This part carries the overhang of a 6 mm steel deck that people stand on, and joins the deck to a central tube by an M10 cross bolt. The datum is the end face of a 20 mm sleeve through which the bolt passes, 60 mm below the deck's underside: the tube's side lies 4 mm behind that face, the deck's edge 270 to 330 mm in front of it, and the next bolts along the tube are 430 mm away or more. The design load is 2,700 N down on the deck, 226 mm out from the datum and 80 mm to one side of the bolt, and it must leave nothing bent. Gyms will use it indoors, and 1,200 are needed a year.

One folded piece can be both bolt plate and ribs. I cut it from 8 mm S355 and bend it twice at a 12 mm inside radius: a web 60 mm wide stands against the sleeve, and two ribs spread from it at 30° each, so a load beside the bolt still falls between them.

The ribs are 240 mm long and 80 mm deep at the root. If one rib takes everything, its root sees 2,700 × 214 / (8 × 80² / 6) = 68 MPa. From 30 mm out they taper to 12 mm at the tip, where the deck welded along them shares the bending. The estimated peak there is about 190 MPa, which is why I take S355; a load test must confirm it.

The 11 mm bolt hole lies near the bends, so it is drilled after folding.

CAD program (CadQuery, mm):

```python
"""Platform lug. Its web is bolted to the spine; two tapered ribs spread from it and carry the deck's overhang. x points outward, and the deck lies on z = 0."""

import math

import cadquery as cq

M10_CLEAR = 11
FOOT_H = 12
SPINE = 100
SILL_H = 50
SILL_TOP = FOOT_H + SILL_H
DECK_T = 6
DECK_Z = SILL_TOP + SPINE + DECK_T
DECK_BOLT_Z = 102
RIB_T, RIB_WEB, RIB_H, RIB_SPLAY, RIB_L, RIB_LEVEL, RIB_TIP = 8, 60, 80, 30, 240, 30, 12  # the lugs and their ribs

splay = math.radians(RIB_SPLAY)
tip_x = RIB_T + RIB_L * math.cos(splay)
tip_y = RIB_WEB / 2 + RIB_L * math.sin(splay)

# half of the folded section, from the outer corner round to the inner one
half = [
    (0, RIB_WEB / 2 + RIB_T * math.tan((math.pi / 2 - splay) / 2)),
    (tip_x - RIB_T * math.sin(splay), tip_y + RIB_T * math.cos(splay)),
    (tip_x, tip_y),
    (RIB_T, RIB_WEB / 2),
]

part = (
    cq.Workplane("XY")
    .polyline(half + [(x, -y) for x, y in reversed(half)])
    .close()
    .extrude(-RIB_H)
)
part = part.edges("|Z and >>X[1]").fillet(1.5 * RIB_T)  # inside of the folds
part = part.edges("|Z and <X").fillet(2.5 * RIB_T)  # outside of the folds

taper = (
    cq.Workplane("XZ")
    .polyline([(RIB_LEVEL, -RIB_H), (RIB_L, -RIB_H), (RIB_L, -RIB_TIP)])
    .close()
    .extrude(2 * RIB_T, both=True)
)
for s in (1, -1):
    part = part.cut(
        taper.rotate((0, 0, 0), (0, 0, 1), s * RIB_SPLAY).translate((RIB_T, s * RIB_WEB / 2, 0))
    )

bolt_hole = (
    cq.Workplane("YZ", origin=(0, 0, DECK_BOLT_Z + DECK_T - DECK_Z))
    .circle(M10_CLEAR / 2)
    .extrude(RIB_T)
)

result = part.cut(bolt_hole)
```
